A pneumatic piston and its load, some 0.13 kg at 200 mm/s, need a soft stop at the end of the outward stroke, and then rest on it with up to 220 N. The stop rides on the rod, on a seat 9.5 mm in diameter that runs 2 mm forward from the piston's face to a 9.96 mm shoulder, over which it has to be pushed; it meets the flat end wall of a 20 mm bore with an 11 mm hole in the middle, and must halt the piston 2 mm from that wall. Air enters the chamber at the outer corner of the bore, among grease and at 5 to 60 °C; 6,000 pieces a year.

The ring has to stretch by 8% over the rod and then grip its seat, and also take repeated blows. Urethane does both and stands grease. At 6,000 a year a small mould pays, and both walls get 1 degree of draft.

The bore is 9.2 mm, slightly tight on the 9.5 mm seat. The thickness of 2 mm sets where the piston stops.

The outside diameter is the free choice. At 16 mm the ring covers 106 mm² of the end wall outside its hole, so 220 N presses with 2.1 MPa. It also leaves a 2 mm gap to the bore all round, through which the incoming air reaches the piston.

The model, in CadQuery:

```python
"""Bumper."""

from math import radians, tan
import cadquery as cq

BUMPER_D = 16
BUMPER_BORE = 9.2
BUMPER_T = 2
DRAFT = 1


def moulded_ring(outer, bore, thickness):
    """A flat ring on z = 0 with draft on both walls."""
    lean = thickness * tan(radians(DRAFT))
    return (
        cq.Workplane("XZ")
        .polyline([
            (bore / 2, 0),
            (outer / 2, 0),
            (outer / 2 - lean, thickness),
            (bore / 2 + lean, thickness),
        ])
        .close()
        .revolve(360, (0, 0, 0), (0, 1, 0))
    )


result = moulded_ring(BUMPER_D, BUMPER_BORE, BUMPER_T)
```
